A sheet-steel lid has to swing on the side walls of its box, and I need the pivot. There are two per box, so 8,000 a year.

At the pivot the wall is a 1 mm side lying on a 1.5 mm flange, both with a 4.1 mm hole. The lid's skirt is 1 mm thick with a 5.8 mm hole, and hangs 1 mm clear of the wall's outer face. It must turn freely through 110 degrees for the life of the box, without rattling off or being clamped.

When the lid is locked its gasket pushes up with at most 130 N. The lock takes half, which leaves about 33 N at each pivot. The part goes in from outside once the lid is in place, with room for a tool inside the box. It is never removed. Indoor use; it should not rust or snag a sleeve.

If a plain rivet were set here, it would squeeze the lid. A shoulder prevents that: 5.5 mm in diameter and 2.4 mm long, it seats on the wall and fills the gap, the skirt and 0.4 mm of end play. The lid turns on the shoulder with 0.3 mm in its hole.

The head is 8 mm across, 1.1 mm wider all round than the lid's hole, 1.6 mm high and chamfered so that it doesn't catch. Through the wall goes a 4 mm shank. Its tail stands 3.6 mm proud before setting, just the volume for an upset 6 mm across and 1.6 mm high.

The load is small: 33 N acting 1.5 mm from the wall bends the 4 mm shank by about 8 MPa. Soft C10C steel suits both the heading and the upset. Cold heading forms head and shoulder without waste, and zinc plating protects them.

The part in CadQuery (millimetres):

```python
"""Pivot rivet. A shoulder rivet; z = 0 on the side wall."""

import cadquery as cq

SHEET = 1
END_T = 1.5
PIVOT_D, SHOULDER_D, SHOULDER_L, PIVOT_HEAD_D, PIVOT_HEAD_H = 4, 5.5, 2.4, 8, 1.6
riveted = True

grip, tail_d, tail_h = SHEET + END_T, 6, 1.6
shank_l = grip if riveted else grip + tail_h * (tail_d / PIVOT_D) ** 2

part = (
    cq.Workplane("XY", origin=(0, 0, SHOULDER_L))
    .circle(PIVOT_HEAD_D / 2)
    .extrude(PIVOT_HEAD_H)
    .faces(">Z")
    .edges()
    .chamfer(0.6)
)
part = part.union(cq.Workplane("XY").circle(SHOULDER_D / 2).extrude(SHOULDER_L))
part = part.union(cq.Workplane("XY").circle(PIVOT_D / 2).extrude(-shank_l))
if riveted:
    tail = cq.Workplane("XY", origin=(0, 0, -grip)).circle(tail_d / 2).extrude(-tail_h)
    part = part.union(tail)

result = part
```
